- Carries a crawler's tilting camera and turns endlessly with it; 60 a year.
- Datum: where the tilt axis (x) and rotation axis (y, backward) cross.
- Camera: 55 mm wide, sweeps a radius of 43 mm behind the tilt axis. Its trunnions have 12 x 18 x 4 bearings at x 32 to 36, and 11.9 mm seal tracks inside them.
- Spindle: 26 mm from y 72, 30 mm from y 77.5 to 85; M3 threads across it at y 81; a 4 mm dowel at x 8.5.
- Tilt gears run outside x 36: the camera's has 32 teeth, module 1, with a stop pin at radius 12. Two 18-tooth idlers turn on 6 mm studs at y 25 and 43. Each cheek has a cover with nine M2.5 screws; a third stud, at y 43 on the right, takes the screw of that cover's cap.
- Tilt motor: 16 mm diameter, 42 long, 17-tooth pinion.
- Leads run from the spindle to the right trunnion.
- Room: radius 56 from y 65 to 79, radius 47 behind.
- Gas-filled, through an M5 valve sunk in the top at y 58 to a seat at z 23; under 10 m of water; knocks of 180 N.

Cheeks, bridge and spindle socket have to keep two axes square, so they are milled from one piece of 6061 and anodised.

The cheeks run from x 28.3 to 36, which leaves 0.8 mm beside the camera, and the bridge starts at y 46, 3 mm behind its sweep. In the 5.5 mm corners between cheeks and bridge, the camera's rear edges pass at only 0.3 mm. A sideways knock of 180 N at a cheek's end gives about 23 MPa at its root: 180 x 77 N mm on 62 x 7.7² / 6 = 613 mm³.

The motor lies across the bridge, in a 17 mm bore from the right, and drives on the left. Its pinion meets the second idler 35 degrees below the centre line. That leaves 4 mm between the motor's bore and the 9 mm way that takes the leads across to the right cheek. But the way in from the spindle cuts 3 mm into the motor's bore, so the leads can chafe on the edge between them: it must be rounded by 0.5 mm, through the motor's bore, before the fork is anodised.

The spindle's socket is stepped, 26 then 30 mm, so the spindle's O-ring never passes the lock screws' holes. A 46 mm collar with two flats takes those screws.

The outer faces have grooves for the gear covers' O-rings. A curved slot in the left cheek, 95 degrees each way, catches the stop pin.

The part in build123d (millimetres):

```python
"""Fork."""

from math import acos, atan2, cos, pi, radians, sin, tan
from build123d import *

LEFT = (1, 0, 0)
RIGHT = (-1, 0, 0)
BACK = (0, 1, 0)
UP = (0, 0, 1)
SIDES = (1, -1)
CUT = Mode.SUBTRACT
PITCH = {1.6: 0.35, 2: 0.4, 2.5: 0.45, 3: 0.5, 4: 0.7, 5: 0.8, 6: 1, 8: 1.25}
CLEAR = {2: 2.4, 2.5: 2.9, 3: 3.4, 4: 4.5, 5: 5.5, 6: 6.6}
DRILL_POINT = 140
LEAD = 0.5
GROOVE = {1: (1.5, 0.8), 1.5: (2, 1.15), 2: (2.7, 1.55)}  # O-ring cord: groove width and depth
DOWEL = (4, 10)
HEAD_MOTOR = dict(d=16, gear=20, can=18, encoder=4, shaft=(4, 12, 3.5), boss=(7, 1), holes=(12, 2, 2))
HEAD_MODULE = 1
TILT_TEETH = 32
TILT_IDLER_TEETH = 18
PINION_TEETH = 17
SPIGOT_D = 30
SPIGOT_Y = 72
LOCK_Y = 81
LOCK_FLAT = 21.5
SPIGOT_NOSE, SPIGOT_STEP, CLOCK_PIN_R, CLOCK_PIN_IN = 26, 77.5, 8.5, 4
FORK_WAY = 9
CHEEK_IN, CHEEK_OUT, CHEEK_R, BRIDGE_Y, FORK_BACK, COLLAR_BACK, FORK_COLLAR = 28.3, 36, 31, 46, 77, 85, 46
CHEEK_SCREWS = [(y, side * z) for y, z in ((-20, 17.5), (18.5, 17.5), (53, 26), (73.5, 26)) for side in SIDES] + [(73.5, 0)]
TILT_IDLER_Y = [HEAD_MODULE * ((TILT_TEETH + TILT_IDLER_TEETH) / 2 + k * TILT_IDLER_TEETH) for k in range(2)]
TILT_MOTOR_DIP = 35
TILT_MOTOR_X = 27.8
MOTOR_WALL = 2.5
STUD_D = 6
STUD_DEPTH = 5
TILT_MOTOR = tuple(a + HEAD_MODULE * (TILT_IDLER_TEETH + PINION_TEETH) / 2 * b
                   for a, b in ((TILT_IDLER_Y[1], cos(radians(TILT_MOTOR_DIP))), (0, -sin(radians(TILT_MOTOR_DIP)))))
TILT_BEARING = (12, 18, 4)
CHEEK_BORE = 12.2
TRUNNION_SEAL_GROOVE = (14.4, 29.1, 31)
WIRE_WAY = (60, 7)
TILT_STOP_R = 12
TILT_STOP_ANGLE = 95
TILT_STOP_SLOT = (3.4, 2.8)
VALVE_Y, VALVE_FLOOR = 58, 23


def at(point, way=UP, x_dir=None):
    """A place whose z axis points the given way."""
    return Plane(point, x_dir or (LEFT if abs(way[0]) < 0.9 else UP), way).location


def plane_x(x):
    return Plane.YZ.offset(x)


def plane_y(y):
    return Plane.XZ.offset(-y)


def plane_z(z):
    return Plane.XY.offset(z)


def on_x(x, spots, y=0):
    return [(x, y + a, b) for a, b in spots]


def outline(circles, grow=0):
    """The face inside a band laid anticlockwise round circles (x, y, r); a negative r is a hollow corner."""
    circles = [(Vector(x, y), r + grow) for x, y, r in circles]
    if len(circles) == 1:
        return Face(Wire.make_circle(circles[0][1], Plane(circles[0][0])))
    runs, edges = [], []
    for (a, ra), (b, rb) in zip(circles, circles[1:] + circles[:1]):
        lean = (ra - rb) / (b - a).length
        out = atan2((b - a).Y, (b - a).X) - (acos(lean) if abs(lean) < 1 - 1e-9 else 0 if lean > 0 else pi)
        runs.append((out, *(c + Vector(cos(out), sin(out)) * r for c, r in ((a, ra), (b, rb)))))
    for (centre, r), (before, _, start), (after, end, onward) in zip(circles, runs[-1:] + runs, runs):
        if (end - start).length > 1e-6:
            middle = before + ((after - before) % (2 * pi) if r > 0 else -((before - after) % (2 * pi))) / 2
            edges.append(Edge.make_three_point_arc(start, centre + Vector(cos(middle), sin(middle)) * r, end))
        if (onward - end).length > 1e-6:
            edges.append(Edge.make_line(end, onward))
    return Face(Wire(edges))


def oblong(x0, x1, y0, y1, r=0):
    return [(x0 + r, y0 + r, r), (x1 - r, y0 + r, r), (x1 - r, y1 - r, r), (x0 + r, y1 - r, r)]


def disc(d, x=0, y=0):
    return outline([(x, y, d / 2)])


def half_section(points):
    """A turned piece's section from corners (diameter, z); a third figure chamfers the corner or, if negative, rounds it."""
    spots = [Vector(p[0] / 2, 0, p[1]) for p in points]
    ends, edges = [], []
    for k, point in enumerate(points):
        size = point[2] if len(point) > 2 else 0
        u, v = ((spots[(k + step) % len(spots)] - spots[k]).normalized() for step in (-1, 1))
        half = radians(u.get_angle(v)) / 2
        back = size if size >= 0 else -size / tan(half)
        ends.append((spots[k] + u * back, spots[k] + v * back))
        if size > 0:
            edges.append(Edge.make_line(*ends[-1]))
        elif size < 0:
            edges.append(Edge.make_three_point_arc(ends[-1][0], spots[k] - (u + v).normalized() * size * (1 / sin(half) - 1), ends[-1][1]))
    edges += [Edge.make_line(a[1], b[0]) for a, b in zip(ends, ends[1:] + ends[:1]) if (a[1] - b[0]).length > 1e-6]
    return Face(Wire(edges))


def holes(points, way, *steps, lead=0, pointed=False):
    """Stepped holes (diameter, depth) from faces that look the given way; lead chamfers the mouth."""
    section, top = [(0, 0)], 0
    for d, depth in steps:
        section += [(d + 2 * lead, 0), (d, -lead)] if lead and not top else [(d, -top)]
        section.append((d, -depth))
        top = depth
    section.append((0, -top - pointed * steps[-1][0] / 2 / tan(radians(DRILL_POINT / 2))))
    tool = Solid.revolve(half_section(section), 360, Axis.Z)
    add([tool.moved(at(point, way)) for point in points], mode=CUT)


def tapped(points, way, d, depth, pitch=None):
    """Blind threads, drilled two pitches deeper."""
    pitch = pitch or PITCH[d]
    holes(points, way, (d, depth), (d - pitch, depth + 2 * pitch), pointed=True)


def seal_groove(plane, into, path, cord, grow=0):
    """The groove of a face seal whose middle lies grow outside the path."""
    width, depth = GROOVE[cord]
    band = Face(outline(path, grow + width / 2).outer_wire(), [outline(path, grow - width / 2).outer_wire()])
    extrude(plane * band, depth, into, mode=CUT)


def motor_holes(motor):
    circle, _, count = motor["holes"]
    return [(circle / 2 * cos(a), circle / 2 * sin(a)) for a in (radians(45 * (count == 4) + 360 * k / count) for k in range(count))]


TILT_ROOM = [(0, 0, 18), (23, -17, -6), (41, -17, -6), (*TILT_MOTOR, 10.3), (TILT_MOTOR[0], -TILT_MOTOR[1], 10.3), (41, 17, -6), (23, 17, -6)]
TILT_MOTOR_SCREWS = [(TILT_MOTOR[0] + b, TILT_MOTOR[1] + a) for a, b in motor_holes(HEAD_MOTOR)]
SEAL_OFF = {1: 1.6, 1.5: 2}  # from a room's wall to the middle of its seal

with BuildPart() as fork:
    extrude(plane_x(-CHEEK_OUT) * outline([(0, 0, CHEEK_R), (FORK_BACK, -CHEEK_R, 0), (FORK_BACK, CHEEK_R, 0)]), 2 * CHEEK_OUT, LEFT)
    extrude(plane_z(-CHEEK_R) * outline(oblong(-CHEEK_IN, CHEEK_IN, -2 * CHEEK_R, BRIDGE_Y, 5.5)), 2 * CHEEK_R, UP, mode=CUT)
    # head joint: a socket for the spindle, locked by two screws
    with BuildSketch(plane_y(FORK_BACK)):
        Circle(FORK_COLLAR / 2)
        Rectangle(FORK_COLLAR, 2 * LOCK_FLAT, mode=Mode.INTERSECT)
    extrude(amount=COLLAR_BACK - FORK_BACK, dir=BACK)
    step = SPIGOT_STEP - 0.2
    holes([(0, COLLAR_BACK, 0)], BACK, (SPIGOT_D, COLLAR_BACK - step), lead=LEAD)
    holes([(0, step, 0)], BACK, (SPIGOT_NOSE, step - SPIGOT_Y), (FORK_WAY, step - WIRE_WAY[0] + 2), lead=0.8, pointed=True)
    holes([(CLOCK_PIN_R, SPIGOT_Y, 0)], BACK, (DOWEL[0] + 0.1, DOWEL[1] - CLOCK_PIN_IN + 0.5), pointed=True)
    (bearing_d, bearing_t), (groove_d, groove_in, groove_out) = TILT_BEARING[1:], TRUNNION_SEAL_GROOVE
    for side in SIDES:
        way = (side, 0, 0)
        holes([(0, LOCK_Y, side * LOCK_FLAT)], (0, 0, side), (CLEAR[3], LOCK_FLAT - SPIGOT_D / 2 + 1))
        holes([(side * CHEEK_OUT, 0, 0)], way, (bearing_d, bearing_t), (bearing_d - 2.5, bearing_t + 0.2), (CHEEK_BORE, CHEEK_OUT - CHEEK_IN), lead=0.3)
        extrude(plane_x(side * groove_in) * disc(groove_d), groove_out - groove_in, way, mode=CUT)
        holes([(side * CHEEK_OUT, y, 0) for y in TILT_IDLER_Y[side < 0:]], way, (STUD_D, STUD_DEPTH), (STUD_D - 0.2, STUD_DEPTH + 0.6), lead=0.3)
        tapped(on_x(side * CHEEK_OUT, CHEEK_SCREWS), way, 2.5, 4.7)
        seal_groove(plane_x(side * CHEEK_OUT), (-side, 0, 0), TILT_ROOM, 1, SEAL_OFF[1])
    with BuildSketch(plane_x(CHEEK_OUT)):  # for the tilt's stop pin
        SlotArc(Edge.make_circle(TILT_STOP_R, start_angle=180 - TILT_STOP_ANGLE, end_angle=180 + TILT_STOP_ANGLE), TILT_STOP_SLOT[0])
    extrude(amount=-TILT_STOP_SLOT[1], mode=CUT)
    # the tilt motor goes in from the right and drives on the left; the wires take the right cheek
    holes([(-CHEEK_OUT, *TILT_MOTOR)], RIGHT, (HEAD_MOTOR["d"] + 1, CHEEK_OUT + TILT_MOTOR_X))
    holes([(CHEEK_OUT, *TILT_MOTOR)], LEFT, (HEAD_MOTOR["d"] + 1, CHEEK_OUT - TILT_MOTOR_X - MOTOR_WALL), (HEAD_MOTOR["boss"][0] + 0.1, CHEEK_OUT - TILT_MOTOR_X))
    holes([(TILT_MOTOR_X + MOTOR_WALL, *spot) for spot in TILT_MOTOR_SCREWS], LEFT, (CLEAR[2], MOTOR_WALL))
    holes([(-CHEEK_OUT, *WIRE_WAY)], RIGHT, (FORK_WAY, CHEEK_OUT + 5), pointed=True)
    holes([(0, VALVE_Y, CHEEK_R)], UP, (14, CHEEK_R - VALVE_FLOOR), (5, CHEEK_R - VALVE_FLOOR + 7), (5 - PITCH[5], CHEEK_R - WIRE_WAY[1]))

result = fork.part
```
